This post joins a vertical cable manager to a rack upright; 2,000 a year, for dry rooms. Measure x outward from the upright's side face, y forward from the upright's mid-plane, z from the floor.

- Upright: M10 bolts at y 15.5, z 130, 1,025 and 1,975. It ends at y 38.1; its top is at z 2,134.
- Finger strips lie on the post's upright side from y 41 to 68, up to z 2,067. They take 4.2 mm tapping screws at y 51: four a strip, 133.35 apart, the first at z 155.6, strips 488.95 apart.
- The manager's back sheet has its rear face at y 1.5 and a flange lying along the post, z 170 to 1,895. Pads on it start at x 20.5.
- Power strips hang with their backs at y 0: 12 kg in all, and a 200 N side push.
- Two door brackets are welded on at y 62, near z 800 and 1,822.

The post needs a flat face on the upright, one flange behind the back sheet and one for the door brackets. That makes a channel, 62 mm deep from y 0 to 62, with its back against the upright.

I fold it from 1.5 mm DC01 steel, which spot-welds to the back sheet and holds the tapping screws in 3.3 mm holes. The flanges are 19 mm wide, so the rear one stops 1.5 mm short of the pads. It runs from z 60 to 2,088, past the ends of the finger strips.

The bolt holes are 11 mm. The 20 mm washers of the top and bottom bolts sit on flat metal, 1.5 mm clear of the bend, whose inside radius is 2.5 mm.

All sixteen screw holes and three bolt holes are in the back, so a turret punch makes them in the flat blank and two brake bends finish it. It is powder-coated after welding, with the bolt seats masked so that the manager is earthed through them.

The model, in FreeCAD:

```python
"""Narrow inner post."""

import FreeCAD as App
import Part
from FreeCAD import Vector

U = 44.45
U_BOTTOM = 88.9
M10_HOLE = 11
TAPPING_HOLE = 3.3
JUNCTION_Y = 15.5
JUNCTION_Z = (130, 1025, 1975)
SHEET_T = 1.5
LONG_BEND_R = 2.5
POST_Z, POST_FLANGE, POST_FAR, NARROW_NEAR = (60, 2088), 19, 62, 0
FINGERS = 11
SECTIONS = 4
SPINE_SCREW_Y = 51
SECTION_SCREWS = 4
SPINE_SCREW_PITCH = 3 * U
SECTION_Z = [U_BOTTOM + (6 + FINGERS * n) * U for n in range(SECTIONS)]

SPINE_SCREW_Z = [z + (n - (SECTION_SCREWS - 1) / 2) * SPINE_SCREW_PITCH for z in SECTION_Z for n in range(SECTION_SCREWS)]

length = POST_Z[1] - POST_Z[0]
width = POST_FAR - NARROW_NEAR


def bent_box(dx, dy, dz, corner, radius):
    box = Part.makeBox(dx, dy, dz, corner)
    bends = [
        e
        for e in box.Edges
        if all(abs(v.X - corner.x) < 1e-6 for v in e.Vertexes)
        and abs(e.Vertexes[0].Z - e.Vertexes[1].Z) > 1e-6
    ]
    return box.makeFillet(radius, bends)


inside = bent_box(
    POST_FLANGE - SHEET_T,
    width - 2 * SHEET_T,
    length,
    Vector(SHEET_T, NARROW_NEAR + SHEET_T, POST_Z[0]),
    LONG_BEND_R,
)
post = bent_box(
    POST_FLANGE,
    width,
    length,
    Vector(0, NARROW_NEAR, POST_Z[0]),
    LONG_BEND_R + SHEET_T,
).cut(inside)

spine_screws = [
    Part.makeCylinder(TAPPING_HOLE / 2, SHEET_T, Vector(0, SPINE_SCREW_Y, z), Vector(1, 0, 0))
    for z in SPINE_SCREW_Z
]
junction_bolts = [
    Part.makeCylinder(M10_HOLE / 2, SHEET_T, Vector(0, JUNCTION_Y, z), Vector(1, 0, 0))
    for z in JUNCTION_Z
]

result = post.cut(spine_screws + junction_bolts)
Part.show(result)
```
